A glass holder tips about a level pin above a bar counter and needs one stop for both ends of its travel, 0° and 45°. Datum: the pin's axis y; x points to the holder's tail, z up.

The holder is 98 mm wide. Its flat underside lies 8 mm below the pin and reaches from x = -83 to 55. Tipping lifts the side at -x.

It hangs in an upright frame 13 mm thick, with its rear face at x = -6.5. Two posts, 19 mm wide, leave 100 mm between them. M3 screws come through the posts toward -x, at y = ±59.5, z = -12.

A return spring's leg needs a face to press on at x = -6.5, y = 48, below z = -8, with about 14 N.

Loads: 100 N on the tail's end, 55 mm from the pin, at full tilt; upright, 100 N down on the other end. Splashes, indoors. 1,500 a year.

One plate gives both stops if its top is flat behind the pin and slopes under it. The slope is 45°. It starts 8 × tan 22.5° = 3.3 mm behind the pin, where the two positions of the underside cross. It runs 7 mm forward, so the holder lies on it over 9.9 mm.

The plate is 8 mm thick, 138 mm long, and bolted behind the frame. A tongue reaches through between the posts, 92 mm wide at its root and about 60 mm at its tip. Beside it the edge stays flush with the frame's rear face, and the spring presses there.

At full tilt 100 N on the tail become 5,500/13.2 = 417 N at the slope's end. That is 5,070 N mm about the ledge's top edge, 4 mm from the screws, and pulls each M3 with about 630 N, or 126 MPa. Upright, 100 N on the holder's other end press on the ledge's rear edge with 8,300/27 = 307 N, 20.5 mm behind the frame, and pull each M3 with about 790 N, or 157 MPa. The threads are 10 mm deep in the edge.

I mill it from ground 6061-T6 plate, which gives the rest its flatness, and clear anodise it.

The part in OpenSCAD (millimetres):

```openscad
// Rest ledge.

$fn = 96;

FRAME_THICKNESS = 13;
FRAME_LENGTH = 138;
FRAME_POST = 19;
HOLDER_DROP = 8;  // the holder's underside below the pivot
HOLDER_TILT = 45;
LEDGE_WIDTH = 22;
LEDGE_THICKNESS = 8;
LEDGE_RAMP = 7;  // the tilted holder lies on this slope
LEDGE_SCREWS = [for (side = [1, -1]) [side * (FRAME_LENGTH - FRAME_POST) / 2, -HOLDER_DROP - LEDGE_THICKNESS / 2]];  // [y, z]
LEDGE_STOP = -HOLDER_DROP * tan(HOLDER_TILT / 2);  // where the ramp begins
LEDGE_TAP = 10;
LEDGE_FILLET = 5;
LEDGE_CHAMFER = 1.5;

face = -FRAME_THICKNESS / 2;
back = face - LEDGE_WIDTH;
eps = 0.01;

module ledge_outline() {
    gap = FRAME_LENGTH / 2 - FRAME_POST - 4;
    r = LEDGE_FILLET;
    // the back and the ends run long, so that their corners stay sharp once trimmed
    half = [
        [back - 2 * r, FRAME_LENGTH / 2 + 2 * r],
        [face, FRAME_LENGTH / 2 + 2 * r],
        [face, gap],
        [LEDGE_STOP + LEDGE_RAMP, gap - 16]
    ];
    intersection() {
        offset(r = -r) offset(delta = r)
            offset(r = r) offset(delta = -r)
                polygon(concat([for (p = half) [p.x, -p.y]], [for (i = [3:-1:0]) half[i]]));
        translate([back, -FRAME_LENGTH / 2])
            square([2 * LEDGE_WIDTH, FRAME_LENGTH]);
    }
}

// cuts a top edge that runs along y and faces +x
module edge_chamfer(length) {
    c = LEDGE_CHAMFER;
    rotate([90, 0, 0])
        linear_extrude(length + 2 * eps, center = true)
            polygon([[-c - eps, eps], [eps, -c - eps], [eps, eps]]);
}

difference() {
    translate([0, 0, -HOLDER_DROP - LEDGE_THICKNESS])
        linear_extrude(LEDGE_THICKNESS)
            ledge_outline();

    // chamfers along the back and both ends
    translate([back, 0, -HOLDER_DROP])
        rotate([0, 0, 180])
            edge_chamfer(FRAME_LENGTH);
    for (side = [1, -1])
        translate([face - LEDGE_WIDTH / 2, side * FRAME_LENGTH / 2, -HOLDER_DROP])
            rotate([0, 0, side * 90])
                edge_chamfer(LEDGE_WIDTH);

    // ramp
    translate([LEDGE_STOP, 0, -HOLDER_DROP])
        rotate([0, HOLDER_TILT, 0])
            translate([-2 * LEDGE_RAMP, -FRAME_LENGTH / 2, 0])
                cube([4 * LEDGE_RAMP, FRAME_LENGTH, LEDGE_RAMP]);

    // screw holes
    for (p = LEDGE_SCREWS)
        translate([face + eps, p[0], p[1]])
            rotate([0, -90, 0])
                cylinder(r = 1.5, h = LEDGE_TAP + eps);
}
```
